The housing carries a robot's elbow drive (J3) and forearm-roll drive (J4); 400 a year. Datum: J3's axis in the mid-plane. Toward the upper arm, whose face is at 60 mm, an adapter seats at 30 mm: 84 mm spigot, eight M5 on 96 mm, 4 mm pin. Its 60 mm square motor reaches 75 mm the other way. A cable loom rolls round J3 within 65 mm radius. J4 runs forward, 90 mm up. Its reducer seats 192 mm forward: 80 mm flange, 56 mm pilot, six M4 on 70 mm, 4 mm pin. The forearm starts at 225 mm. J4's motor bracket needs two M4, 117 mm forward, 88 and 112 mm up, 30 mm toward the arm. A cable clamp and earth need M4 at 36 and 62 mm forward, 88 and 106 mm up, 40 mm toward the arm. J3 peaks at 214 N m. An M8 eyebolt lifts the 36 kg robot with this housing tipped 45°. A 54 mm round plate will be glued on top, 112 mm forward and 144.5 mm up. A cover will follow.

Two drives at right angles need one stiff shell with accurate seats, so I cast it in A356, heat treated to T6, with walls from about 5 mm, and machine the seats. The top plate's seat, 55 mm across, thins the wall under it to about 2.5 mm. If that strip alone took J3's 214 N m over 100 mm of height, it would see 2.1 kN on 138 mm², or 16 MPa, which is little for this alloy.

J3's adapter sits in a 9 mm web at the bottom of a 132 mm chamber, which leaves the loom 1 mm of room. J4's reducer sits on an 11 mm front wall, threaded right through. Taking all of J3's 214 N m as bending there, the worst of the six M4 screws sees 214 / (3 × 0.035) = 2.0 kN.

The side away from the upper arm is open at 40 mm from the mid-plane. The core comes out there, and the J4 motor, its belt and the J3 motor go in. The J3 motor sticks out, so the cover must bulge over it. Bosses for bracket, clamp and earth all face that opening.

The eyebolt's seat is tilted 45°, so in the lifting pose the pull runs straight along the thread, which is 14 mm deep.

CAD program (CadQuery, mm):

```python
"""Elbow housing."""

import math
import cadquery as cq

ELBOW_OFFSET = 90
FOREARM = 405
LEAN = 32
STOCK, LEAD = 2.5, 0.5  # machining stock of the castings, lead-in of every seat
PITCH = {3: 0.5, 4: 0.7}


def top(z, x=0, y=0):
    """Looks up; its coordinates are x and y."""
    return cq.Plane((x, y, z), (1, 0, 0), (0, 0, 1))


def near(y, x=0, z=0):
    """Looks toward -y; its coordinates are x and z."""
    return cq.Plane((x, y, z), (1, 0, 0), (0, -1, 0))


def far(y, x=0, z=0):
    """Looks toward +y; its coordinates are x and -z."""
    return cq.Plane((x, y, z), (1, 0, 0), (0, 1, 0))


def front(x, y=0, z=0):
    """Looks toward -x; its coordinates are y and -z."""
    return cq.Plane((x, y, z), (0, 1, 0), (-1, 0, 0))


def polar(r, angle, centre=(0, 0)):
    return (centre[0] + r * math.cos(math.radians(angle)), centre[1] + r * math.sin(math.radians(angle)))


def bolt_circle(d, count):
    return [polar(d / 2, 180 / count + 360 * k / count) for k in range(count)]


def oblong(x0, x1, y0, y1):
    return [(x0, y0), (x1, y0), (x1, y1), (x0, y1)]


def flipped(spots):
    """The same spots for the plane that looks the other way."""
    return [(u, -v) for u, v in spots]


def turned(profile, plane, spots=((0, 0),)):
    """A profile of (radius, height) turned about the plane's normal at each spot."""
    solid = cq.Workplane("XZ").polyline(profile).close().revolve(360, (0, 0), (0, 1)).val()
    return cq.Workplane("XY").newObject([solid.moved(plane.location * cq.Location((u, v, 0))) for u, v in spots])


def prism(outline, plane, depth):
    """An outline drawn along the plane's normal."""
    return cq.Workplane(plane).polyline(outline).close().extrude(depth)


def post(plane, d, height, taper=0, spots=((0, 0),)):
    """Round bosses or holes from the plane, outward or (negative) inward; they narrow by the taper."""
    tip = d / 2 - abs(height) * math.tan(math.radians(taper))
    return turned([(0, 0), (d / 2, 0), (tip, height), (0, height)], plane, spots)


def eased(rows, count):
    """Rows at even steps, on curves that pass through the given rows and never overshoot them."""
    steps = [math.hypot(b[0] - a[0], max(abs(v - u) for u, v in zip(a[1:], b[1:]))) for a, b in zip(rows, rows[1:])]
    rates = [[(v - u) / h for u, v in zip(a, b)] for a, b, h in zip(rows, rows[1:], steps)]
    slopes = [rates[0], *([2 * p * q / (p + q) if p * q > 0 else 0 for p, q in zip(a, b)] for a, b in zip(rates, rates[1:])), rates[-1]]
    out = []
    for i in range(count):
        s, k = i * sum(steps) / (count - 1), 0
        while k < len(steps) - 1 and s > steps[k]:
            s, k = s - steps[k], k + 1
        t, h = s / steps[k], steps[k]
        blend = ((1 + 2 * t) * (1 - t) ** 2, t * t * (3 - 2 * t), t * (1 - t) ** 2 * h, t * t * (t - 1) * h)
        out.append([sum(w * v for w, v in zip(blend, column)) for column in zip(rows[k], rows[k + 1], slopes[k], slopes[k + 1])])
    return out


def lofted(section, rows, count):
    """A smooth solid through closed splines; section turns a row into the points of one."""
    loops = [[cq.Vector(*p) for p in section(*row)] for row in eased(rows, count)]
    guide = loops[count // 3]
    knots = [0]
    for a, b in zip(guide, guide[1:] + guide[:1]):
        knots.append(knots[-1] + (b - a).Length)
    wires = [cq.Wire.assembleEdges([cq.Edge.makeSpline(loop, periodic=True, parameters=knots)]) for loop in loops]
    return cq.Workplane(obj=cq.Solid.makeLoft(wires))


def inset(outline, by):
    """An anticlockwise outline moved inward."""
    out = []
    for a, b, c in zip(outline[-1:] + outline[:-1], outline, outline[1:] + outline[:1]):
        way = ((cq.Vector(*b) - cq.Vector(*a)).normalized() + (cq.Vector(*c) - cq.Vector(*b)).normalized()).normalized()
        out.append((b[0] - way.y * by, b[1] + way.x * by))
    return out


def facing(plane, d, over=STOCK + 1, spots=((0, 0),)):
    """A round face: all that stands up to `over` above it goes."""
    return post(plane, d, over, spots=spots)


def seat(plane, d, depth):
    """A bore with a lead-in."""
    r = d / 2
    return turned([(0, 1), (r + LEAD, 1), (r + LEAD, 0), (r, -LEAD), (r, -depth), (0, -depth)], plane)


def through(plane, spots, d, depth):
    """Holes through a wall of the given depth."""
    return turned([(0, 0.5), (d / 2, 0.5), (d / 2, -depth - 1), (0, -depth - 1)], plane, spots)


def blind(plane, spots, d, depth, drill=None, run_out=0):
    """Blind holes with a drilled tip; the drill may be smaller than the hole and run on below it."""
    r, core = d / 2, (drill or d) / 2
    floor = dict.fromkeys([(r, -depth), (core, -depth), (core, -depth - run_out)])
    return turned([(0, 0.5), (r, 0.5), *floor, (0, -depth - run_out - 0.6 * core)], plane, spots)


def tapped(plane, spots, d, depth):
    return blind(plane, spots, d, depth, d - PITCH[d], 3 * PITCH[d])


def zero_mark(point, way):
    """One of two dimples that face each other across a joint's seam in the mastering pose: forearm level, upper arm leaning back by LEAN."""
    return blind(cq.Plane(point, (0, 1, 0), way), [(0, 0)], 3, 0.5)


SLIP = 0.02
WIDE_TIGHT = 0.02
J3_CIRCLE, J3_SCREW, J3_COUNT = 96, 5, 8
J4_FLANGE, J4_CIRCLE, J4_SCREW, J4_COUNT, J4_PILOT, J4_LENGTH = 80, 70, 4, 6, 56, 36
SPIGOT = 3
CASE_PIN, CASE_PIN_DRILL, CASE_PIN_OUT = 4, 3.8, 2
ADAPTER = 12
COVER_THREAD = 8
CLAMP_REACH = 12
MARK_WAY = cq.Vector(math.sin(math.radians(LEAN)), 0, math.cos(math.radians(LEAN)))  # up the upper arm
ARM_J3_Y = -60
J3_FLANGE_Y = -42
FORK_BACK = 180  # from the wrist's centre to the forearm's back
J4_GAP, ELBOW_WALL, ELBOW_HALF, ELBOW_PARTING, KEEL_Y, BOSS_R = 1.5, 5, 54, -38, -44, 71
ELBOW_FRONT = FORK_BACK - FOREARM + J4_GAP
ELBOW = [(-275, 90), (-268, 55), (-248, 39), (-220, 37), (-190, 37), (-160, 32), (-125, 13), (-85, -15), (-48, -48), (-15, -64), (22, -62), (52, -40), (66, -3), (55, 38),
         (34, 72), (17, 98), (-6, 120), (-50, 140), (-110, 147), (-170, 145), (-220, 143), (-248, 141), (-268, 125)]
ELBOW_ROWS = [(-54, 17), (-53, 11.5), (-50, 6), (-45, 2), (ELBOW_PARTING, 0), (0, 0.8), (36, 1.7), (45, 4), (50, 8), (53, 13), (54, 18)]  # y, and how far inside that outline
ELBOW_RIM_Y, ELBOW_COVER_X, ELBOW_SCREWS = 40, -176, flipped([(-164, 131), (-164, 49), (-70, -14), (-40, 129), (22, 72)])  # the cover is on the far side
RIM_BOSS, RIM_BOSS_DEEP, RIM_BOSS_RUNS = 15, 16, (-20, 20)  # the two front bosses of the cover's screws run on, up and down, into the wall
J3_WEB_Y, J3_WEB, J3_PILOT, J3_CHAMBER = J3_FLANGE_Y + ADAPTER, 9, 84, 132
J4_HUB_X = FORK_BACK - SPIGOT - FOREARM
J4_FLANGE_X, J4_WALL = J4_HUB_X + J4_LENGTH, 11
J4_FOOT_Y, J4_FEET = -30, [(-117, 88), (-117, 112)]  # bosses of the J4 motor's bracket
CLAMP_Y, ELBOW_CLAMP, ELBOW_EARTH = -40, (-24, 88), (-62, 106)  # bosses of the clamp that ends the J3 loop, and of the earth screw
ELBOW_BOSSES = [polar(CLAMP_REACH, 180, ELBOW_CLAMP), ELBOW_EARTH]
EYE_TILT = 45
EYE_SEAT = cq.Plane((5, -18, 108.5), (0, 1, 0), (math.sin(math.radians(EYE_TILT)), 0, math.cos(math.radians(EYE_TILT))))
TOP_PLATE, TOP_SEAT = 54, top(144.5, -112)


def elbow_section(y, by):
    return [(x, y, z) for x, z in inset(ELBOW, by)]


def under_the_beam(y, z):
    """The step on the near side, below which the keel is narrower."""
    return (
        cq.Workplane("YZ", origin=(-300, 0, 0))
        .polyline([(y, z), (y - 20, z + 12), (y - 20, -100), (y, -100)])
        .close()
        .extrude(300)
        .edges(cq.selectors.NearestToPointSelector((-150, y, z)))
        .fillet(5)
    )


def elbow_skin():
    boss = (
        cq.Sketch()
        .polygon([(0, ARM_J3_Y - 1.5), (BOSS_R, ARM_J3_Y - 1.5), (BOSS_R + 1.5, -36), (58, 25), (0, 25), (0, ARM_J3_Y - 1.5)])
        .vertices(cq.selectors.NearestToPointSelector((BOSS_R + 1.5, -36, 0)))
        .fillet(50)
    )
    return (
        lofted(elbow_section, ELBOW_ROWS, 20)
        .cut(prism([(-300, -60), (ELBOW_FRONT - STOCK - 1.2, -60), (ELBOW_FRONT - STOCK - 1.7, ELBOW_PARTING), (ELBOW_FRONT - STOCK, 60), (-300, 60)], top(0), 160))
        .cut(prism(oblong(ELBOW_COVER_X + STOCK, 100, -180, 100), far(ELBOW_RIM_Y + STOCK), 20))
        .cut(under_the_beam(KEEL_Y, 38))
        .union(cq.Workplane("XY").placeSketch(boss).revolve(360, (0, 0), (0, 1)))
    )


def elbow_room():
    w = ELBOW_WALL
    rows = [(w - ELBOW_HALF, 18), (w - 53, 13), (-45, 8), (-37, w), (0, w + 0.8), (45, w + 2.4), (80, w + 3.5)]
    web = prism(
        [polar(75, 10), polar(54, 15), *(polar(56, a) for a in range(35, 150, 18)), (-90, 20), (-90, -80), (80, -80)],
        near(J3_WEB_Y + J3_WEB),
        J3_WEB + STOCK,
    ).cut(post(far(J3_WEB_Y - 5), J3_PILOT - 2 * STOCK, 30))
    reducer = turned(
        [(0, 0), (J4_PILOT / 2 - STOCK, 0), (J4_PILOT / 2 - STOCK, J4_WALL + STOCK + 5), (J4_FLANGE / 2 - 1, J4_WALL + STOCK + 5), (J4_FLANGE / 2 - 1, 44), (0, 44)],
        front(J4_FLANGE_X + J4_WALL + 5, 0, ELBOW_OFFSET),
    )
    rim = far(ELBOW_RIM_Y + STOCK)
    run_on = (
        cq.Workplane(rim)
        .pushPoints([(x, v + run / 2) for (x, v), run in zip(ELBOW_SCREWS, RIM_BOSS_RUNS)])
        .slot2D(20 + RIM_BOSS, RIM_BOSS, 90)
        .extrude(-RIM_BOSS_DEEP)
    )
    return (
        lofted(elbow_section, rows, 18)
        .cut(prism(oblong(-300, J4_FLANGE_X + J4_WALL, -100, 100), top(-100), 300))
        .cut(prism(oblong(-200, ELBOW_COVER_X + 7, -180, 0), far(35), 60))
        .cut(under_the_beam(KEEL_Y + w, 42))
        .union(post(far(-95), J3_CHAMBER - 3, J3_WEB_Y - STOCK + 95))
        .cut(web)
        .union(reducer)
        .cut(post(near(J4_FOOT_Y + STOCK), 13, 25, -3, J4_FEET))
        .cut(post(near(CLAMP_Y + STOCK), 13, 15, -3, ELBOW_BOSSES))
        .cut(post(EYE_SEAT, 18, -14, 3))
        .cut(post(rim, RIM_BOSS, -RIM_BOSS_DEEP, 0, ELBOW_SCREWS[2:]))
        .cut(run_on)
    )


ELBOW_CUTS = [
    # seat of the cover
    cq.Workplane(far(ELBOW_RIM_Y, ELBOW_COVER_X + 130, 42)).rect(260, 250).extrude(15).edges("|Y").fillet(10),
    # feet of the J4 bracket, harness clamp and earth
    facing(far(J4_FOOT_Y), 20, spots=flipped(J4_FEET)),
    facing(far(CLAMP_Y), 20, spots=flipped(ELBOW_BOSSES)),
    # threads of the cover, the J4 bracket, the harness clamp and earth
    tapped(far(ELBOW_RIM_Y), ELBOW_SCREWS, 3, COVER_THREAD),
    tapped(far(J4_FOOT_Y), flipped(J4_FEET), 4, 10),
    tapped(far(CLAMP_Y), flipped(ELBOW_BOSSES), 4, 8),
    # rim of the boss, chamber and web
    facing(near(ARM_J3_Y + 1), 2 * BOSS_R + 6),
    facing(near(J3_WEB_Y), J3_CHAMBER, J3_WEB_Y - ARM_J3_Y),
    # J3 adapter, case screws and case dowel
    seat(near(J3_WEB_Y), J3_PILOT, J3_WEB + 1),
    through(near(J3_WEB_Y), bolt_circle(J3_CIRCLE, J3_COUNT), J3_SCREW, J3_WEB),
    blind(near(J3_WEB_Y), [(J3_CIRCLE / 2, 0)], CASE_PIN + SLIP, CASE_PIN_OUT + 1, CASE_PIN_DRILL),
    zero_mark(cq.Vector(0, ARM_J3_Y + 5, 0) - MARK_WAY * (BOSS_R + 0.3), MARK_WAY * -1),
    # front
    cq.Workplane(front(ELBOW_FRONT, 0, ELBOW_OFFSET)).rect(124, 124).extrude(5.5).edges("|X").fillet(10),
    # room of the J4 reducer, J4 pilot, case screws and case dowel
    seat(front(ELBOW_FRONT, 0, ELBOW_OFFSET), J4_FLANGE + 2, J4_FLANGE_X - ELBOW_FRONT),
    seat(front(J4_FLANGE_X, 0, ELBOW_OFFSET), J4_PILOT, J4_WALL + 1),
    through(front(J4_FLANGE_X, 0, ELBOW_OFFSET), bolt_circle(J4_CIRCLE, J4_COUNT), J4_SCREW, J4_WALL),
    blind(front(J4_FLANGE_X, 0, ELBOW_OFFSET), [(J4_CIRCLE / 2, 0)], CASE_PIN - WIDE_TIGHT, 6, CASE_PIN_DRILL),
    zero_mark((ELBOW_FRONT + 4, 0, 37.8), (0, 0, -1)),
    # seats of the top plate and the eyebolt
    facing(TOP_SEAT, TOP_PLATE + 1),
    facing(EYE_SEAT, 21),
    through(EYE_SEAT, [(0, 0)], 8, 14),
]

housing = elbow_skin().cut(elbow_room())
for tool in ELBOW_CUTS:
    housing = housing.cut(tool, clean=False)

result = housing
```
